A miniature air cylinder hangs in a panel by this piece, which also guides its rod and keeps the rod seal in. Datum: the panel's rear face, on the rod's axis.

Requirements:
- Panel 1 to 2.5 mm thick, hole 4.2 mm, M4 nut 3 mm high, tightened to 0.5 N m. The piece needs a spanner hold behind the panel.
- Rod: stainless, 1.96 mm, sliding 5.25 mm at up to 500 mm/s, greased once for 5 million strokes. A nut on it comes back to 6.4 mm ahead of the datum.
- Cylinder body: front face 3 mm behind the datum, with a 6.1 mm seat 0.9 deep, then female M6 x 0.5 to 5.15 deep and a 5.5 mm bore to 5.9.
- Rod seal: heel 4.7 mm across, to be backed 5.7 mm behind the body's face.
- A hand may push the cylinder sideways with 15 N, 41 mm behind the datum.
- Wiped down damp. 10,000 a year.

The rod bearing, the pilot and the rear thread have to be concentric, so I cut them in one chucking from 7 mm hexagon brass bar. The bar's flats become the spanner faces, and brass runs well against the stainless rod. It is nickel plated outside.

The nose is 6 mm long, 0.4 mm short of the rod's nut. In a 2.5 mm panel the M4 nut ends at 5.5 mm, still on full thread. Behind the thread a 3.1 mm relief round the 2 mm bore leaves 4.4 mm². The nut pulls 500 / (0.2 × 4) = 625 N, so this section sees 142 MPa plus some twist, against a yield of about 310.

The bearing is reamed to 2.0 mm for 7.8 mm of length. From there a 2.3 mm bore holds grease.

The clamped shoulder stays shut up to about 740 N mm. The side push makes 15 × 41 = 615, a thin margin to be tested.

At the back a 6.06 mm pilot centres the piece, M6 x 0.5 holds it, and the flat end backs the seal.

The model, in build123d:

```python
"""Seal retainer. Origin in the mounting shoulder. It guides the rod and shuts the rod seal in."""

import math
from build123d import *

ROD_D = 2
RUNNING_PLAY = 0.04  # on the diameter, off the shaft
EDGE = 0.1  # broken edges
DRILL_POINT = 118
NOSE_D = 4
NOSE_L = 6
NOSE_CHAMFER = 0.45
NOSE_COLLAR_L = 0.35
NOSE_RELIEF_D, NOSE_RELIEF_L = 3.1, 1.1
HEX_AF, HEX_L, HEX_CORNER_D = 7, 3, 7.7
HEX_CHAMFER = 0.35
PILOT_D, PILOT_L = 6.1, 0.6  # centres it in the cylinder body's seat
GLAND_D = 6
GLAND_THREAD_END = 4.4
GLAND_RELIEF_D, GLAND_RELIEF_L = 5.3, 0.75  # before and behind the thread
GLAND_THREAD_AT = PILOT_L + GLAND_RELIEF_L
GLAND_L = 5.7  # its end backs the rod seal
GUIDE_L = 8  # reamed rod bearing
GUIDE_RELIEF_D = 2.3  # holds grease


def point_length(d):
    """Length of a twist drill's point."""
    return d / 2 / math.tan(math.radians(DRILL_POINT / 2))


def section(outline):
    """The half section between an outline and the axis."""
    with BuildSketch(mode=Mode.PRIVATE) as half:
        with BuildLine():
            Polyline((outline[0][0], 0), *outline, *([(outline[-1][0], 0)] if outline[-1][1] else []), close=True)
        make_face()
    return half.sketch


nose, corner, gland = NOSE_D / 2, HEX_CORNER_D / 2, GLAND_D / 2
pilot, relief, end = (PILOT_D - RUNNING_PLAY) / 2, GLAND_RELIEF_D / 2, HEX_L + GLAND_L
relief_at = -NOSE_COLLAR_L - NOSE_RELIEF_L
thread_at, thread_end = HEX_L + GLAND_THREAD_AT, HEX_L + GLAND_THREAD_END
with BuildPart() as retainer:
    revolve(section([
        (-NOSE_L, nose - NOSE_CHAMFER), (NOSE_CHAMFER - NOSE_L, nose),
        (relief_at, nose), (relief_at, NOSE_RELIEF_D / 2),
        (-NOSE_COLLAR_L, NOSE_RELIEF_D / 2), (-NOSE_COLLAR_L, nose), (0, nose),
        (0, corner - HEX_CHAMFER), (HEX_CHAMFER, corner), (HEX_L - EDGE, corner), (HEX_L, corner - EDGE),
        (HEX_L, pilot), (HEX_L + PILOT_L, pilot), (HEX_L + PILOT_L, relief), (thread_at, relief),
        (thread_at, gland), (thread_end - (gland - relief), gland), (thread_end, relief),
        (end - EDGE, relief), (end, relief - EDGE),
    ]), Axis.X)
    # Spanner flats
    with BuildSketch(Plane.YZ.offset(-NOSE_L)):
        RegularPolygon(HEX_AF / 2, 6, major_radius=False)
    extrude(amount=NOSE_L + end, mode=Mode.INTERSECT)
    # Rod bearing and the relief behind it
    guide_end = GUIDE_L - NOSE_L
    revolve(section([
        (-NOSE_L, ROD_D / 2 + EDGE), (EDGE - NOSE_L, ROD_D / 2),
        (guide_end - point_length(GUIDE_RELIEF_D - ROD_D), ROD_D / 2), (guide_end, GUIDE_RELIEF_D / 2),
        (end - EDGE, GUIDE_RELIEF_D / 2), (end, GUIDE_RELIEF_D / 2 + EDGE),
    ]), Axis.X, mode=Mode.SUBTRACT)

result = retainer.part
```
